- The operator looks through this pane into a vacuum glove box. It comes off when large equipment is loaded.
- Datum: the window's middle, on the seat's outer face. The opening is 1005 x 405 mm, divided by a 25 mm bar centred 200 to the left. A pad on the bar is 5 mm high.
- A 6 mm rubber gasket, inner edge 1036 x 436 mm, is to be squeezed 1.2 mm under the pane.
- A clamp frame stops on spacers 30 mm above the seat and bears on the pane's edge. Its inside is 1040 x 440 mm.
- The spacers leave 1066 x 466 mm between them. Six of them, one at each end and two each along top and bottom, wear soft silicone sleeves 2 mm thick, which touch the pane and keep it centred.
- The lower edge of a lamp hood crosses in front of the pane, 40 mm above the seat.
- Load: full vacuum for long periods, about 46 kN inward; 50 mbar outward in use.
- 10 to 40 °C, soapy water only.
- 150 a year; no moulds.

Lasting load decides the thickness. The widest bay, from the bar to the gasket, is about 705 x 436 mm, and a 30 mm pane would bend there to about 0.52 x 0.1 x 436² / 30² = 11 MPa. At 20 mm it would be 25. Acrylic that stays loaded should bear no more than about 10, and 30 mm cast sheet may be as thin as 26.6 mm, which gives 14. So the pane is made from 35 mm sheet, measured before it is cut to be at least 32 mm thick: 0.52 x 0.1 x 436² / 32² = 9.7 MPa. Such sheet may be up to 38.9 mm thick and then stands 43.7 mm above the seat, so the hood's designer is asked to cut the hood's lower edge back from 40 to 46 mm above the seat. Until that is done, a pane over 35.2 mm thick would strike the hood, so only sheet that measures 32 to 34 mm is used: it stands at most 38.8 mm above the seat.

The pane is routed from cast acrylic sheet, which varies in thickness. If the frame pressed on the raw sheet, the gasket's squeeze would vary with it. So a rim 14 mm wide is milled to 25.2 mm: the 30 mm under the frame, less 4.8 mm of squeezed gasket. The step is on the outer face; the inner face stays flat for gasket and pad.

Outside, the pane is 1062 x 462 mm. It overlaps the gasket by 13 mm and the frame by 11. It has 2 mm a side to the spacers, room to grow when warm; the soft sleeves in that gap give way. The thick middle clears the frame by 3 mm.

CAD program (build123d, mm):

```python
"""Window pane. z = 0 is its inner face, 4.8 mm outside the brief's datum; z points outward."""

from build123d import *

PANE, PANE_T, PANE_R = (1062, 462), 35, 10  # cast sheet, measured to be at least 32 thick
GASKET_T = 6
GASKET_SQUEEZE = 1.2
SPACER_L = 30
PANE_RIM, PANE_RIM_T = 14, SPACER_L - GASKET_T + GASKET_SQUEEZE  # milled, under the thinnest sheet used (32)

with BuildPart() as pane:
    with BuildSketch():
        RectangleRounded(*PANE, PANE_R)
    extrude(amount=PANE_RIM_T)
    with BuildSketch():
        RectangleRounded(PANE[0] - 2 * PANE_RIM, PANE[1] - 2 * PANE_RIM, PANE_R / 2)
    extrude(amount=PANE_T)

result = pane.part
```
